- This part joins a lifting servo to the table: it's the whole lower leg of a small six-legged robot.
- Datum: the servo's axis, x outward and y up, in mm.
- The servo's disc carries four Ø3 spigots on a 30 circle, at 45° to x and y.
- The foot's outer corner is at (42, −164). A bead of hot-melt glue will cover the foot's edge.
- The robot's body has its underside at y = 29.9. With the leg level, the inner end can swing beneath it.
- Loads at the foot: 6 N upward, with 4 N square to the leg's plane.
- The servo turns the leg through 180°.
- Three legs stand on each side of the robot, as mirror images; six are needed a year.
- Used indoors, in full view, in the customer's blue.

The foot and the servo disc lie in parallel planes, so a flat plate can join them. I cut it from 3 mm blue acrylic by laser. A flat plate has no hand: turned over, it serves the other side.

A deep arm runs outward from the disc, and the leg drops from its end, tapering to a foot about 12 mm wide. The arm's top is at y = 26.5 mm, 3.4 mm under the body when level.

The sideways 4 N bends the plate most. At the inner corner the leg is 32 mm wide and 124 mm from the foot, so the stress is 4 x 124 / (32 x 3² / 6) = 10 MPa, against about 70 MPa for acrylic. Acrylic cracks from sharp inner corners, so this one has a 1.5 mm radius.

The inner end is cut to a point and still leaves 5 mm of material beside the holes. These are 3.2 mm, with room for glue round the spigots.

The part in CadQuery (millimetres):

```python
"""Leg."""

import cadquery as cq

SHEET = 3  # cast acrylic, deck and legs
SCREW_CIRCLE, SCREW_COUNT = 30, 4  # the horn's pattern
PLATE_HOLE = 3.2  # takes a stand-off's spigot and its glue
LEG_POINT, LEG_SHOULDER, LEG_KNEE = (-30.5, 0), (-4, 26.5), (85, 9)
LEG_TOE, LEG_HEEL = (42, -164), (32.5, -157)
LEG_CROOK, LEG_CHIN = (41, -36), (-4, -27)
CROOK_R = 1.5  # keeps a crack from starting in the loaded corner
LEG_SCREW_ANGLE = 45


leg = (
    cq.Workplane("XY")
    .polyline([LEG_POINT, LEG_CHIN, LEG_CROOK, LEG_HEEL, LEG_TOE, LEG_KNEE, LEG_SHOULDER])
    .close()
    .extrude(SHEET)
    .edges(cq.selectors.NearestToPointSelector((*LEG_CROOK, SHEET / 2)))
    .fillet(CROOK_R)
    .faces(">Z")
    .workplane(origin=(0, 0, 0))
    .polarArray(SCREW_CIRCLE / 2, LEG_SCREW_ANGLE, 360, SCREW_COUNT)
    .hole(PLATE_HOLE)
)

result = leg
```
